A gas spring returns our folding mower arm, and its rod end needs a seat on the arm. The arm here is two parallel 10 mm steel rods, 80 mm between centres.

Measure inward from the arm's end bolt, and sideways from the middle between the rods. The spring's M6 ball stud must stand 265 mm in and 23 mm to the rear, pointing up, with its foot 9 mm above the rods' centres and a nut below. The ball sits 9 mm above that foot. After field trials we may fit a spring of another length, so we want further stud positions along the same line, from 180 to about 280 mm in. The spring pushes with 220 N, mostly lengthwise, thousands of times a season. Outdoors; 10 a year.

The stud's foot has to be 9 mm above the rods' centres, and the rods take 5 of that. So a 4 mm plate laid on top of both rods gives the height directly. It is S235, laser-cut, welded to the rods and powder-coated with them. It also ties the two rods together in mid-length.

Seven 6.6 mm holes run in a row at 17 mm pitch, from 180 to 282 mm, all 23 mm to the rear. The sixth is the wanted 265 mm position; the others wait for springs of other lengths. The row lies between the rods, so a nut fits underneath at every hole.

The plate is 131 mm long, which leaves 12 mm or more beyond the centres of the end holes, or 8.7 mm of metal at the least, and 117 mm wide. In front it just covers the rod; at the rear it runs on 26 mm past the other. The corners are broken with a 2 mm radius.

The model, in CadQuery:

```python
"""Strut plate. x runs inward from the arm's end bolt, y to the rear from the middle between the rods, z up from the plate's underside, 5 mm above the rods' centres."""

import cadquery as cq

ARM_T = 4
STRUT_PLATE_X, STRUT_PLATE_Y = (168, 299), (-46, 71)
STRUT_HOLES = 7
STRUT_PITCH = 17
STRUT_HOLE_1 = (180, 23)
THREADS = {3: (0.5, 3.4, 5.5, 2, 2.4, 4), 4: (0.7, 4.5, 7, 2.8, 3.2, 5), 5: (0.8, 5.5, 8, 3.5, 4.7, 6.2), 6: (1, 6.6, 10, 4, 5.2, 7), 8: (1.25, 9, 13, 5.3, 6.8, 9.2), 10: (1.5, 11, 16, 6.4, 8.4, 11)}
CLEAR = {d: row[1] for d, row in THREADS.items()}

STRUT_HOLE_PLACES = [(STRUT_HOLE_1[0] + k * STRUT_PITCH, STRUT_HOLE_1[1]) for k in range(STRUT_HOLES)]

plate = (
    cq.Workplane("XY", origin=(STRUT_PLATE_X[0], STRUT_PLATE_Y[0], 0))
    .box(STRUT_PLATE_X[1] - STRUT_PLATE_X[0], STRUT_PLATE_Y[1] - STRUT_PLATE_Y[0], ARM_T, centered=False)
    .edges("|Z")
    .fillet(2)
    .faces(">Z")
    .workplane(origin=(0, 0, 0))
    .pushPoints(STRUT_HOLE_PLACES)
    .hole(CLEAR[6])
)

result = plate
```
